- Hinge pin on which a truck's spraying boom lifts and lowers.
- Datum: the outer face of the far cheek, measured along the pin.
- Two fixed cheeks, each 45 mm thick, with 90 mm bores; their outer faces are 560 apart.
- Between them turns the boom's hub, 460 long, with a greased bronze bush of 90 bore reaching 90 mm in from each end.
- A flat bar, 10 thick, lies on the near cheek's outer face. Its edge passes 35 mm from the pin's axis and must stop the pin both turning and sliding.
- Load: up to 400 kN across the pin, shared by the two bushes, while the boom swings through 85° at 3°/s.
- Wet, gritty air. Must come out on site.

Each side carries 200 kN from the middle of a bush to the middle of a cheek, 72.5 mm away. That bends the pin by 14.5 kNm. At the bores' 90 mm the stress is 203 MPa, which suits 42CrMo4.

The pin is turned from bar, hardened and ground to 89.92, which leaves 0.08 mm for grease in the bushes. It is plain from end to end, so it drives out either way once the bar is off.

It is 582 long: 560 through the cheeks and 22 beyond. In that end a slot, 11 wide, is cut 10 mm deep on one side. The flat bar drops into it and holds the pin against turning and sliding with one piece. The slot's inner corners have a 0.5 mm radius, and both ends have 2 mm chamfers to lead the pin through the bushes.

The model, in FreeCAD:

```python
"""Shoulder pin."""

import FreeCAD as App
import Part
from FreeCAD import Vector

TURRET_IN = 235
TURRET_T = 25
BIG_PIN = 90
PIN_PLAY = 0.08
KEEPER_T = 10
KEEPER_BITE = 10
PIN_END = 22
SLOT_R = 0.5

SHOULDER_GRIP = 2 * (TURRET_IN + TURRET_T + 20)
d = BIG_PIN
grip = SHOULDER_GRIP

pin = Part.makeCylinder((d - PIN_PLAY) / 2, grip + PIN_END)
pin = pin.makeChamfer(2, [e for e in pin.Edges if isinstance(e.Curve, Part.Circle)])

slot = Part.makeBox(2 * d / 2, d / 2 + KEEPER_BITE, KEEPER_T + 2 * SLOT_R, Vector(-d / 2, -d, grip - SLOT_R))
slot = slot.makeFillet(SLOT_R, slot.Edges)

result = pin.cut(slot)
Part.show(result)
```
